- Turns a robot's tool shaft through its spline nut. Datum: shaft axis, nut's flange seat z = 0.
- Nut: turning body Ø43.46, ending at z = 34, with four M5 threads on Ø36 in that end.
- The Ø25 shaft slides and turns with the nut, and comes out through its end.
- Belt: 5 mm round-tooth, 25 mm wide, at z = 15 to 40. The driving pulley has 36 teeth and flanges on both sides; the shaft must turn 1.5 times slower.
- Torque: 11.5 N m rated, 30 N m peak, reversing.
- Room: Ø93 with the belt on. Fixed screw heads reach up to z = 10.
- Every robot has one; build 400 a year.

The ratio fixes 54 teeth, and with them a tip diameter of 84.8 mm. With the belt on, that makes 88.3 mm in a 93 mm room.

The nut's end is at z = 34, but the belt runs beside its body, so the pulley is a cup turned upside down over the nut. A 6.5 mm web lies on the nut's end, and a recess of 43.5 mm, 19.5 mm deep, centres it. The shaft passes a 27 mm hole with 1 mm all round.

Four M5 screws on the 36 mm circle hold the web. At 30 N m each must carry 30 / 0.018 / 4 = 417 N, which friction under the heads can hold.

The toothed face is 26 mm for a 25 mm belt. It has no flanges, because the driving pulley already guides the belt. I turn it from 6061, mill the teeth and anodise it.

CAD program (FreeCAD, mm):

```python
"""Spline nut pulley, drawn with its recess up. Here z = 0 is the web's outer face, which stands 40.5 above the nut's flange seat; +z points down to that seat."""

import FreeCAD as App
import Part
from FreeCAD import Vector
from math import cos, pi, radians, sin, sqrt

CENTRE = [(0, 0)]
CLEAR = {3: 3.4, 4: 4.5, 5: 5.5, 6: 6.6, 8: 9, 12: 14}
LEAD_IN = 0.5
NUT_HUB = 43.5
HUB_CIRCLE = 36
BELT_PITCH = 5
BELT_LAND = 0.57
ROLL_BELT_W = 25
ROLL_FACE = ROLL_BELT_W + 1
ROOT_D, ROOT_SUNK, FLARE_D, FLARE_OUT = 3.2, 0.6, 6, 2.3
ROLL_TEETH = 54
ROLL_WEB = 6.5
PULLEY_BORE = 27


def ring(d, count, start=0, at=(0, 0)):
    """Points on a bolt circle."""
    return spokes(d, [start + 360 * k / count for k in range(count)], at)


def spokes(d, angles, at=(0, 0)):
    return [(at[0] + d / 2 * cos(radians(a)), at[1] + d / 2 * sin(radians(a))) for a in angles]


def holes(points, z, d, depth):
    """Plain holes down from z."""
    return [Part.makeCylinder(d / 2, depth, Vector(x, y, z - depth)) for x, y in points]


def seat(at, z, d, depth):
    """A bore with a lead-in."""
    lead_in = Part.makeCone(d / 2, d / 2 + LEAD_IN, LEAD_IN, Vector(*at, z - LEAD_IN))
    return holes([at], z, d, depth) + [lead_in]


def pitch_radius(teeth):
    return teeth * BELT_PITCH / (2 * pi)


def tip_radius(teeth):
    return pitch_radius(teeth) - BELT_LAND


def toothed(teeth, z, face):
    """The toothed part of an HTD 5M pulley."""
    r = tip_radius(teeth)
    root_r, flare_r = ROOT_D / 2, FLARE_D / 2
    root_x, flare_x = r - ROOT_SUNK, r + FLARE_OUT

    # One groove on +x: where the flare meets the root circle and the tip circle
    gap = flare_x - root_x
    a = (root_r**2 - flare_r**2 + gap**2) / (2 * gap)
    inner = Vector(root_x + a, sqrt(root_r**2 - a**2), z)
    x = (r**2 - flare_r**2 + flare_x**2) / (2 * flare_x)
    outer = Vector(x, sqrt(r**2 - x**2), z)
    centre = Vector(flare_x, 0, z)
    middle = centre + ((inner + outer) * 0.5 - centre).normalize() * flare_r
    bottom = Vector(root_x - root_r, 0, z)
    tip = Vector(r * cos(pi / teeth), r * sin(pi / teeth), z)

    def flip(p):
        return Vector(p.x, -p.y, p.z)

    step = 360 / teeth
    next_outer = App.Rotation(Vector(0, 0, 1), step).multVec(flip(outer))
    arcs = [
        (flip(outer), flip(middle), flip(inner)),
        (flip(inner), bottom, inner),
        (inner, middle, outer),
        (outer, tip, next_outer),
    ]
    edges = []
    for k in range(teeth):
        turn = App.Rotation(Vector(0, 0, 1), k * step)
        for points in arcs:
            edges.append(Part.Arc(*[turn.multVec(p) for p in points]).toShape())
    return Part.Face(Part.Wire(edges)).extrude(Vector(0, 0, face))


teeth = ROLL_TEETH
face = ROLL_FACE
web = ROLL_WEB

pulley = toothed(teeth, 0, face)
for tool in (
    seat((0, 0), face, NUT_HUB, face - web)
    + holes(CENTRE, web, PULLEY_BORE, web)
    + holes(ring(HUB_CIRCLE, 4), web, CLEAR[5], web)
):
    pulley = pulley.cut(tool)

result = pulley
Part.show(result)
```
